In a servo's gear train, this wheel takes the motor's drive and passes it to the pinion on which it is fixed. Heights are in mm from that pinion's lower end.

- Driven at 4:1 by a motor pinion of 9 teeth, module 0.3, 20 degrees, profile shift +0.4, on an axis 6.75 away, from -0.6 to 1.4.
- Fixed on a bronze pinion of 10 teeth, module 0.3, shift +0.4, whose teeth are turned down to 3.3 across from 0 to 1.1.
- Other gears turn above 1.4. Fixed metal stands 5.7 from the axis, and a fixed boss 4.4 across lies under the pinion, with its top at 0.
- Motor torque 5.5 mN m at stall; this wheel turns at about 8,000 rpm running free, with frequent reversals.
- Play in this mesh hardly shows at the servo's output; drag does.
- Greased, -20 to +60 C. 20,000 a year.

Four to one on nine teeth makes 36, with a shift of -0.4 to keep the centres at 6.75 mm. The tooth force is only 5.5 mN m / 1.35 mm = 4 N, so a 1 mm face is enough, and the wheel can be light for the reversals. I use 7075-T6 aluminium, hobbed and then hard anodised, because bare aluminium teeth would wear.

The tips are held to 11.1 mm across, which leaves 0.15 mm to the fixed metal. Since drag matters more than play here, the teeth are thinned by 0.06 mm, of which the anodising gives some back.

A plain press fit on so small a seat could slip. The bore is therefore broached to the shape of the pinion's turned-down teeth, 0.015 mm tight on their tips and free at flanks and roots. It stays bare when the rest is anodised, to keep that fit. A countersink on one side leads the pinion in.

The bore's outer sides are arcs 3.285 mm across, and its flanks follow the curve of the teeth with 0.01 mm of play all the way. With straight lines between its corners, it would be only 3.25 mm across at the middle of the tips, so 0.05 mm tight there, and its flanks would bite about 0.0045 mm into the pinion's teeth. The bore stays 0.17 mm clear of the pinion's roots, because the hob leaves fillets almost as high there.

CAD program (build123d, mm):

```python
"""First wheel. z = 0 is its underside, 0.1 above the pinion's lower end; the pinion is pressed in from above."""

from collections import namedtuple
from math import acos, cos, pi, radians, sin, tan
from build123d import *

PRESSURE_ANGLE = 20
PINION_LASH = 0.005
FAST_LASH = 0.06  # the motor's mesh runs freer, and adds next to nothing at the output
Teeth = namedtuple("Teeth", "module count shift backlash tip", defaults=(PINION_LASH, None))
FIRST_WHEEL = Teeth(0.3, 36, -0.4, FAST_LASH, tip=11.1)
FIRST_PINION = Teeth(0.3, 10, 0.4)
KEY_ROOT_PLAY, KEY_FLANK_PLAY, KEY_LEAD_IN = 0.17, 0.01, 0.3  # where a wheel sits on its pinion's teeth, clear of their root fillets; its bore is left bare
PRESS = 0.015  # interference of the small press fits; it closes a bronze pinion's bore by 0.005
FIRST_FACE = 1
FIRST_SEAT_D = 3.3
DOWN = (Align.CENTER, Align.CENTER, Align.MAX)


def tip_d(t):
    return t.tip or t.module * (t.count + 2 + 2 * t.shift)


def root_d(t):
    return t.module * (t.count - 2.5 + 2 * t.shift)


def half_tooth(t, r):
    """Half the angle that an involute tooth takes up at radius r."""
    a = radians(PRESSURE_ANGLE)
    at_r = acos(min(1, t.module * t.count / 2 * cos(a) / r))
    thick = t.module * (pi / 2 + 2 * t.shift * tan(a)) - t.backlash
    return thick / (t.module * t.count) + tan(a) - a - tan(at_r) + at_r


def polar(r, a):
    return r * cos(a), r * sin(a)


def gear_outline(t):
    """The section of a spur gear, with a tooth on +X."""
    root, tip, step = root_d(t) / 2, tip_d(t) / 2, 2 * pi / t.count
    start = max(root, t.module * t.count / 2 * cos(radians(PRESSURE_ANGLE)))
    radii = [start + (tip - start) * f for f in (0, 0.15, 0.4, 0.7, 1)]
    foot = half_tooth(t, start)
    with BuildSketch() as section:
        with BuildLine():
            for k in range(t.count):
                a = k * step
                for side in (-1, 1):
                    Spline([polar(r, a + side * half_tooth(t, r)) for r in radii])
                    if start > root:
                        Line(polar(root, a + side * foot), polar(start, a + side * foot))
                ThreePointArc([polar(tip, a + side * half_tooth(t, tip)) for side in (-1, 0, 1)])
                ThreePointArc(polar(root, a + foot), polar(root, a + step / 2), polar(root, a + step - foot))
        make_face()
    return section.sketch


def keyed_bore(t, seat_d):
    """The section of a wheel's broached bore, which takes the turned-down teeth of its pinion."""
    inner, outer, step = root_d(t) / 2 + KEY_ROOT_PLAY, (seat_d - PRESS) / 2, 2 * pi / t.count
    radii = [inner + (outer - inner) * f for f in (0, 0.15, 0.4, 0.7, 1)]
    flank = [(r, half_tooth(t, r) + KEY_FLANK_PLAY / r) for r in radii]
    foot, crest = flank[0][1], flank[-1][1]
    with BuildSketch() as section:
        with BuildLine():
            for k in range(t.count):
                a = k * step
                for side in (-1, 1):
                    Spline([polar(r, a + side * half) for r, half in flank])
                ThreePointArc([polar(outer, a + side * crest) for side in (-1, 0, 1)])  # tight on the tooth's tip
                ThreePointArc(polar(inner, a + foot), polar(inner, a + step / 2), polar(inner, a + step - foot))
        make_face()
    return section.sketch


def key_lead_in(mate, z):
    """The countersink that leads a pinion's teeth into the keyed bore whose mouth is at z."""
    r = root_d(mate) / 2 + KEY_LEAD_IN
    with BuildPart() as part:
        with Locations((0, 0, z)):
            Cone(0, r, r, align=DOWN)
    return part.part


t = FIRST_WHEEL
face = FIRST_FACE
mate = FIRST_PINION
seat_d = FIRST_SEAT_D

outline, bore, lead_in = gear_outline(t), keyed_bore(mate, seat_d), key_lead_in(mate, face)
with BuildPart() as part:
    extrude(outline, face)
    extrude(bore, face, mode=Mode.SUBTRACT)
    add(lead_in, mode=Mode.SUBTRACT)

result = part.part
```
